- Six of these, 60° apart, form the passages of a 95 mm pump impeller. It turns clockwise seen from above at 3,390 rpm and should deliver 100 L/min at about 8.7 m.
- Above the blade is a flat disc, with its underside at z = 10.5.
- Below it is a conical shroud. Its upper face rises from z = 2 at radius 18.7 mm to z = 6.5 at radius 47.5 mm. The bend into the inlet tube ends at radius 21.1 mm.
- The blade meets both along its full length and ties them together.
- Torque: 2.65 N m, shared by the 18 blades of three impellers.
- Chips up to 3.2 mm may pass through.
- Thin emulsion or light oil, 60 °C.
- Yearly need: 144,000.

With 144,000 a year, the blade should be a plain stamping. It is 0.8 mm 316 sheet bent to one radius of 37 mm and straight in height, so a flat blank needs bending in one direction only.

It curves backward and meets the rim at 20°. At 100 L/min the liquid then leaves with a swirl of 16.5 − 1.36 / tan 20° = about 12.8 m/s before slip, well under the blade tip's own speed. Less swirl is left to recover after the wheel.

The blade starts at about radius 22.4 mm, beyond the shroud's bend, so its lower edge can be a true fit to the cone. It ends about 1 mm inside the rim. Its height falls from 7.9 to 4.2 mm, and neighbouring blades are about 11 mm apart at the inlet, so a 3.2 mm chip gets through.

The load is small: 2.65 / 18 = 0.147 N m per blade. The liquid presses square to the blade, on a line that passes on average only about 14 mm from the axis, so the force is 0.147 / 0.014 = about 10.5 N. Both long edges are laser welded through the disc and shroud.

The model, in build123d:

```python
"""Impeller blade. Curved backward, 20 degrees to the rim; its lower edge follows the cone of the shroud."""

from build123d import *

THIN = 0.8
IMPELLER_D = 95
EYE_D = 39
DISC_Z = 10.5
SHROUD_Z = (2, 6.5)
BLADE_ARC, BLADE_OFFSET = (37, 25, 112), 17.5  # radius, from, to; centre off the axis
CUT = Mode.SUBTRACT


def section(*corners):
    """Half section of a round piece; a corner is (r, z) or (r, z, fillet)."""
    with BuildSketch(Plane.XZ) as s:
        Polygon(*[c[:2] for c in corners], align=None)
        for r, z, radius in [c for c in corners if len(c) == 3]:
            fillet(s.vertices().sort_by_distance((r, z))[0], radius)
    return s.sketch


def curved_strip(radius, start, end):
    with BuildSketch() as s:
        with BuildLine():
            inner, outer = (CenterArc((0, 0), radius + side, start, end - start) for side in (-THIN / 2, THIN / 2))
            Line(inner @ 0, outer @ 0)
            Line(inner @ 1, outer @ 1)
        make_face()
    return s.sketch


bore, rim = EYE_D / 2 - THIN, IMPELLER_D / 2
with BuildPart() as p:
    extrude(Pos(-BLADE_OFFSET, 0) * curved_strip(*BLADE_ARC), DISC_Z)
    revolve(section((bore, 0), (rim, 0), (rim, SHROUD_Z[1]), (bore, SHROUD_Z[0])), Axis.Z, mode=CUT)

result = p.part
```
